The front housing holds a flat actuator's turning output in a cart's wall and joins it to the motor plate behind. Distances run forward from the wall's rear face, on which it bears. The wall has a 73 H7 bore and twelve M3 threads on a 78.5 mm circle, the first 15° from the top. A bearing 61 mm outside lies at 1.6 to 6.6 mm, held from behind by an M62 × 0.5 ring nut. A 55 × 67 × 4.5 seal lies at 8.1 to 12.6 mm, a tray at 15.9 mm. The motor plate's face is at −4.6 mm; it brings four M2.5 screws, evenly spaced on the same circle from 30° clockwise of the top, seen from the front, and a 62.99 mm gear rim reaching to −1.6 mm. The housing carries a 2 mm dowel, pressed in 3.3 mm deep at 35.3 mm above the axis, and a 64 × 1 O-ring. Loads are 49 N, 1.6 N m of tilt and 11 N m of torque. 2,000 a year, indoors.

Nearly every surface is round and most must be true to each other, so the housing is turned from 6061-T6 tube; aluminium keeps it light. Bearing seat, nut thread and the 63 mm register for the gear rim all open to the rear and are cut in one set-up. The seal's bore is cut from the front.

Between seal and bearing stands a shoulder 1.5 mm thick. Its bore of 57.5 mm lets it bear on the outer ring only and clears the turning output. A groove begins 0.4 mm under the bearing's rear edge, so the nut meets the ring and nothing else.

The 73 mm pilot is only 4.2 mm long; ahead of it the nose drops to 72 mm and slips through the wall freely. That leaves 2.5 mm of wall round the seal. The wall's bore is given no chamfer, and a plain 0.4 mm radius at the pilot's root would meet its edge and hold the flange up to 0.4 mm off the wall. So a groove 1 mm wide and 0.3 mm deep runs round the root; its own 0.2 mm radius ends 0.1 mm under the pilot's surface, and 2.9 mm of the pilot is left to centre the housing. The O-ring's seat is 0.8 mm deep, which squeezes the 1 mm cord by 20%. The M2.5 threads run right through the 4.6 mm flange.

The part in FreeCAD (millimetres):

```python
"""Front housing.

z runs to the rear from the nose's front face, which lies 13.1 mm ahead of the wall's rear face; y is up.
A name in _AT is a distance behind the face that carries the tray, and one in _CLOCK an angle clockwise from the top, seen from the front.
"""

import math
import FreeCAD as App
import Part
from FreeCAD import Vector

LEAD_IN = 0.3  # chamfer on seats, pilots and edges
MAIN_OD = 61
MAIN_W = 5
SEAL_OD = 67
SEAL_W = 4.5
DOWEL_D = 2
DOWEL_IN = 3.3
MESH_AT, GEARS_APART = 17.3, 0.4  # middle and width of the gap ahead of the gear rim
MAIN_AT = 9.3
NUT_AT = MAIN_AT + MAIN_W
OUTER_THREAD, OUTER_RELIEF_D = 62, 62.4
RELIEF_AT, RELIEF_W = NUT_AT - 0.4, 1  # begins under the bearing, so that a nut meets nothing but its ring
THREAD_END = MESH_AT - GEARS_APART / 2
NOSE_AT, NOSE_D, NOSE_EDGE = 2.8, 72, 0.5
PILOT_D, PILOT_L = 73, 4.2  # h7, centres the actuator in the machine
PILOT_GROOVE_D, PILOT_GROOVE_W = 72.4, 1  # at the pilot's root, so that the flange seats on a bore with a sharp edge
FLANGE_D, FLANGE_T, SEAM_AT = 85, 4.6, 20.5
BOLT_CIRCLE = 78.5
MOUNT_HOLES, MOUNT_D, MOUNT_SINK_D, MOUNT_CLOCK = 12, 3.2, 3.9, 15  # for M3 screws
CASE_SCREWS = 4
CASE_CLOCK = 30
SEAL_AT = 3.3
SHOULDER_D = 57.5  # bears on the main bearing's outer ring only
O_RING_SEAT_D, O_RING_SEAT_DEPTH = 66.2, 0.8  # squeezes the cord by 20%
CASE_DOWEL_R, CASE_DOWEL_CLOCK = 35.3, 0
HOUSING_L = SEAM_AT - NOSE_AT
REGISTER_D = 63  # in housing and motor plate, which the gear's rim sets in line
M25 = 2.5


def clock(radius, angle):
    return -radius * math.sin(math.radians(angle)), radius * math.cos(math.radians(angle))


def circle_of(diameter, count, first):
    return [clock(diameter / 2, first + k * 360 / count) for k in range(count)]


MOUNT_POINTS = circle_of(BOLT_CIRCLE, MOUNT_HOLES, MOUNT_CLOCK)
CASE_POINTS = circle_of(BOLT_CIRCLE, CASE_SCREWS, CASE_CLOCK)
CASE_DOWEL_POINT = clock(CASE_DOWEL_R, CASE_DOWEL_CLOCK)
FLANGE_Z = HOUSING_L - FLANGE_T
HOUSING_OUTSIDE = [(NOSE_D, 0, NOSE_EDGE), (NOSE_D, FLANGE_Z - PILOT_L), (PILOT_D, FLANGE_Z - PILOT_L, LEAD_IN), (PILOT_D, FLANGE_Z - PILOT_GROOVE_W),
                   (PILOT_GROOVE_D, FLANGE_Z - PILOT_GROOVE_W, -0.2), (PILOT_GROOVE_D, FLANGE_Z, -0.2),
                   (FLANGE_D, FLANGE_Z, LEAD_IN), (FLANGE_D, HOUSING_L, LEAD_IN)]
HOUSING_RELIEF = (RELIEF_AT - NOSE_AT, RELIEF_AT + RELIEF_W - NOSE_AT)
HOUSING_FRONT_BORE = [(SEAL_OD, 0, LEAD_IN), (SEAL_OD, SEAL_AT + SEAL_W - NOSE_AT, -0.2), (SHOULDER_D, SEAL_AT + SEAL_W - NOSE_AT), (SHOULDER_D, MAIN_AT - NOSE_AT)]
HOUSING_SEAT = [(MAIN_OD, MAIN_AT - NOSE_AT, -0.2), (MAIN_OD, HOUSING_RELIEF[0] - LEAD_IN), (MAIN_OD + 2 * LEAD_IN, HOUSING_RELIEF[0])]
HOUSING_THREAD = [(OUTER_RELIEF_D, HOUSING_RELIEF[0]), (OUTER_RELIEF_D, HOUSING_RELIEF[1]), (OUTER_THREAD, HOUSING_RELIEF[1]), (OUTER_THREAD, THREAD_END - NOSE_AT)]
HOUSING_REGISTER = [(REGISTER_D, THREAD_END - NOSE_AT, -0.2), (REGISTER_D, HOUSING_L - O_RING_SEAT_DEPTH, LEAD_IN),
                    (O_RING_SEAT_D, HOUSING_L - O_RING_SEAT_DEPTH, -0.2), (O_RING_SEAT_D, HOUSING_L)]
HOUSING_INSIDE = HOUSING_FRONT_BORE + HOUSING_SEAT + HOUSING_THREAD + HOUSING_REGISTER


def half_section(outline):
    """The face to revolve, from a closed turned outline.

    A third number at a point is a chamfer, or a fillet if negative; such corners are square.
    """
    points = [Vector(d / 2, 0, z) for d, z, *_ in outline]
    corners = []
    for i, (d, z, *corner) in enumerate(outline):
        point = points[i]
        if not corner:
            corners.append((point, point, None))
            continue
        size = abs(corner[0])
        back = (points[i - 1] - point).normalize() * size
        ahead = (points[(i + 1) % len(points)] - point).normalize() * size
        start, end = point + back, point + ahead
        if corner[0] > 0:
            edge = Part.LineSegment(start, end).toShape()
        else:
            middle = point + (back + ahead) * (1 - math.sqrt(0.5))
            edge = Part.Arc(start, middle, end).toShape()
        corners.append((start, end, edge))
    edges = []
    for i, (start, end, edge) in enumerate(corners):
        edges.append(Part.LineSegment(corners[i - 1][1], start).toShape())
        if edge:
            edges.append(edge)
    return Part.Face(Part.Wire(edges))


def drilled(diameter, depth):
    """A blind hole with the drill's point, from z = 0 down."""
    down = Vector(0, 0, -1)
    hole = Part.makeCylinder(diameter / 2, depth, Vector(0, 0, 0), down)
    tip = Part.makeCone(diameter / 2, 0, 0.18 * diameter, Vector(0, 0, -depth), down)
    return hole.fuse(tip)


def countersunk(diameter, sink_d, depth):
    """For holes that go in from the front, with a 90 degree countersink."""
    hole = Part.makeCylinder(diameter / 2, depth)
    sink = Part.makeCone(sink_d / 2, 0, sink_d / 2)
    return hole.fuse(sink)


housing = half_section(HOUSING_OUTSIDE + HOUSING_INSIDE[::-1]).revolve(Vector(0, 0, 0), Vector(0, 0, 1), 360)

mount_hole = countersunk(MOUNT_D, MOUNT_SINK_D, FLANGE_T + 1)
case_hole = countersunk(M25, M25 + 2 * LEAD_IN, FLANGE_T + 1)
holes = [mount_hole.translated(Vector(x, y, FLANGE_Z)) for x, y in MOUNT_POINTS]
holes += [case_hole.translated(Vector(x, y, FLANGE_Z)) for x, y in CASE_POINTS]
holes.append(drilled(DOWEL_D, DOWEL_IN + 0.5).translated(Vector(*CASE_DOWEL_POINT, HOUSING_L)))

result = housing.cut(holes)
Part.show(result)
```
